Background: the zoom camera of a patrol robot looks out of a round pod through a window that a small wiper keeps clear. This part is the pod's front frame. Datum: the pod's axis.

- Pod end: a 96 mm circle with flats 86 mm apart and 13 small flutes along its underside; M3 threads on 68 × 44 mm, with a gasket between.
- Window: glass, 48 mm diameter, 3 mm thick, centred 5 mm above the datum. The lens behind it is 42 mm across.
- A black cover plate, 3 mm thick, surrounds the glass.
- Wiper motor: behind the frame, 34 mm below the datum, with an M8 nose 4.8 mm long.
- The blade sweeps from 16 to 62 mm from the motor's axis, 62° to one side of upright and 48° to the other, so glass, plate and frame must be flush.
- Rain and sun; one per robot, 120 a year.

For a flush front, glass and cover plate lie in one recess 3 mm deep, inside a rim 3 mm wide. The blade then meets no step inside the frame's outline. But its tip runs past the flats, by 12 mm on one side and 3 mm on the other, and a square front edge there would cut the rubber as it comes back. So the front edge along both flats has a radius of 0.5 mm. The frame is 8 mm thick, which leaves 5 mm behind the recess: enough for the wiper motor's 4.8 mm thread and for countersunk M3 heads that end level with the recess floor.

The opening for the lens is 43 mm, 1 mm more than the lens. It leaves the 48 mm glass a ledge 2.5 mm wide all round, on which it is bonded and sealed.

The outline follows the pod with its flats and flutes, so that the joint shows a step only at the pod's two side pads. I mill the frame from 6061 plate, because recess, opening, thread and outline are all cut from the front, and 120 pieces don't justify a casting tool.

The model, in build123d:

```python
"""Zoom bezel, lying on its back: z runs forward along the pod's axis from the frame's back face, and y is up, so LENS_Z and WIPER_Z are measured along y."""

from build123d import *

CLEAR = {3: 3.4, 4: 4.5, 5: 5.5, 6: 6.6, 8: 9, 10: 11}  # ISO 273 medium holes
POD_R = 48
POD_FLAT = 43
POD_PORTS = (68, 44)
RIBS = 13
RIB_STEP = 9
FLUTE_D = 3
FLUTE_R = 48.6
BEZEL_T = 8
BEZEL_RIM = 3
BEZEL_EDGE = 0.5
GLASS_T = 3
LENS_Z = 5
APERTURE = 43
WIPER_Z = -34
WIPER_NOSE = 8
Z = Vector(0, 0, 1)
SIDES = (-1, 1)


def at(point, way=Z, across=None):
    """A place whose z points along way."""
    return Location(Plane(Vector(point), x_dir=across, z_dir=way))


def sunk(places, depth):
    return [p * Pos(0, 0, -depth) for p in places]


def grid(size, z=0, centre=(0, 0), way=Z):
    return [at((centre[0] + a * size[0] / 2, centre[1] + b * size[1] / 2, z), way) for a in SIDES for b in SIDES]


def row(count, pitch):
    return [(k - (count - 1) / 2) * pitch for k in range(count)]


def outline(corners, plane=Plane.XZ):
    """A sketch through corners; a third number chamfers its corner."""
    points = []
    for before, corner, after in zip([corners[-1], *corners], corners, [*corners[1:], corners[0]]):
        here = Vector(corner[:2])
        points += [here + (Vector(p[:2]) - here).normalized() * corner[2] for p in (before, after)] if len(corner) > 2 else [here]
    return Face(Wire.make_polygon([plane.from_local_coords(p) for p in points]))


def rod(d, z0, z1, places=(Location(),), mode=Mode.ADD):
    with Locations(*sunk(places, -(z0 + z1) / 2)):
        Cylinder(d / 2, abs(z1 - z0), mode=mode)


def drill(places, d, depth, above=0):
    rod(d, -depth, above, places, Mode.SUBTRACT)


def countersink(places, d, depth):
    """For ISO 10642 heads."""
    head, hole = 1.12 * d, CLEAR[d] / 2
    with Locations(*places):
        add(Solid.revolve(outline([(0, 0), (head, 0), (hole, hole - head), (hole, -depth), (0, -depth)]), 360, Axis.Z), mode=Mode.SUBTRACT)


FLUTES = [Rot(0, 0, a - 90) * Pos(FLUTE_R, 0, 0) for a in row(RIBS, RIB_STEP)]
BEZEL_SCREWS = grid(POD_PORTS, BEZEL_T - GLASS_T)


def pod_face(inset=0):
    """The pod's round section with its two flats."""
    with BuildSketch(mode=Mode.PRIVATE) as sketch:
        Circle(POD_R - inset)
        Rectangle(2 * (POD_FLAT - inset), 2 * POD_R + 2, mode=Mode.INTERSECT)
    return sketch.sketch


def make_thermal_bezel():
    with BuildPart() as part:
        extrude(pod_face(), BEZEL_T)
        extrude(Pos(0, 0, BEZEL_T - GLASS_T) * pod_face(BEZEL_RIM), GLASS_T, mode=Mode.SUBTRACT)
        drill([Pos(0, LENS_Z, BEZEL_T)], APERTURE, BEZEL_T)
        drill(FLUTES, FLUTE_D, 0, BEZEL_T)
        countersink(BEZEL_SCREWS, 3, BEZEL_T)
    return part.part


with BuildPart() as part:
    add(make_thermal_bezel())
    drill([Pos(0, WIPER_Z, BEZEL_T)], WIPER_NOSE, BEZEL_T)  # tapped for the wiper motor's nose
    front = part.edges().filter_by(Axis.Y).group_by(Axis.Z)[-1].sort_by(Axis.X)
    fillet([front[0], front[-1]], BEZEL_EDGE)  # along the flats, where the wiper's blade comes back over the edge

result = part.part
```
